- Job: carry two rope drums and the gearbox that turns them, on top of a crane.
- Datum: mid-length. The gearbox sits there on a hollow shaft, 80 mm bore and 230 mm long. It brings in 4,110 N m, half for each drum.
- Each drum has two 132 mm hubs, also 80 mm bore, centred 181 and 439 mm from the datum. All bores have keyways for 22 x 14 mm keys.
- Pillow blocks stand 554 mm either side. Their inner rings, 80 mm bore, end 588 mm from the datum.
- Each drum winds two ropes, which leave it to opposite sides, one from its top and one from its bottom. Their pulls turn the shaft but hardly bend it.
- The torque arm's reaction and the gearbox's weight can put 10.5 kN on the middle.
- One end drives an encoder through an M12 stud, 16 mm long.
- Six a year.

Everything on this shaft has the same 80 mm bore, so I leave it one diameter from end to end. Gearbox, drums and blocks thread on from the ends, and bright C45 bar needs no turning. It is sawn to 1,180 mm, just past the bearing rings.

Five keyways, 9 mm deep, lie in one line, so they are milled in one set-up. The gear key is 220 mm long. Its push is 4,110 / 0.04 = 103 kN, on 198 x 5 mm of hub: 104 MPa. Each drum hub gets a 125 mm key. If the inner one carried its drum alone, it would bear 100 MPa.

Bending at the middle is 10.5 kN x 1.108 m / 4 = 2.9 kN m. On the 71 mm that the keyway leaves, this gives 83 MPa, and about 97 MPa together with torsion. C45 carries that.

One end is tapped M12, 26 mm deep, for the encoder.

CAD program (FreeCAD, mm):

```python
"""Winch shaft."""

import FreeCAD as App
import Part
from FreeCAD import Vector

# width, height, depth in shaft, depth in hub
KEY = {30: (8, 7, 4, 3.3), 40: (12, 8, 5, 3.3), 80: (22, 14, 9, 5.4)}  # DIN 6885, by shaft diameter
SHAFT_D, SHAFT_L, SHAFT_TAP = 80, 1180, 26
DRUM_L = 250
DRUM_FLANGE_T = 16
DRUM_HUB_OUT = 54
DRUM_HUB_L = 132
HOIST_HUB_L = 230
DRUM_KEY_L = 125
GEAR_KEY_L = 220
DRUM_X = HOIST_HUB_L / 2 + DRUM_HUB_OUT + DRUM_FLANGE_T + DRUM_L / 2
DRUM_KEY_X = [DRUM_X + s * (DRUM_L / 2 + DRUM_FLANGE_T + DRUM_HUB_OUT - DRUM_HUB_L / 2) for s in (-1, 1)]


def keyway(z, length, width, depth):
    """Round-ended keyway along the shaft, centred at height z, cut in from the +x side."""
    x = SHAFT_D / 2
    r = width / 2
    low, high = z - length / 2 + r, z + length / 2 - r
    a, b = Vector(x, -r, low), Vector(x, r, low)
    c, d = Vector(x, r, high), Vector(x, -r, high)
    outline = Part.Wire([
        Part.Arc(a, Vector(x, 0, low - r), b).toShape(),
        Part.LineSegment(b, c).toShape(),
        Part.Arc(c, Vector(x, 0, high + r), d).toShape(),
        Part.LineSegment(d, a).toShape(),
    ])
    return Part.Face(outline).extrude(Vector(-depth, 0, 0))


key_w, key_h, key_shaft, key_hub = KEY[SHAFT_D]
shaft = Part.makeCylinder(SHAFT_D / 2, SHAFT_L, Vector(0, 0, -SHAFT_L / 2))
cuts = [keyway(0, GEAR_KEY_L, key_w, key_shaft)]
cuts += [keyway(s * x, DRUM_KEY_L, key_w, key_shaft) for s in (-1, 1) for x in DRUM_KEY_X]
cuts.append(Part.makeCylinder(12 / 2, SHAFT_TAP, Vector(0, 0, SHAFT_L / 2 - SHAFT_TAP)))  # M12 for the encoder's shaft

result = shaft.cut(cuts).removeSplitter()
Part.show(result)
```
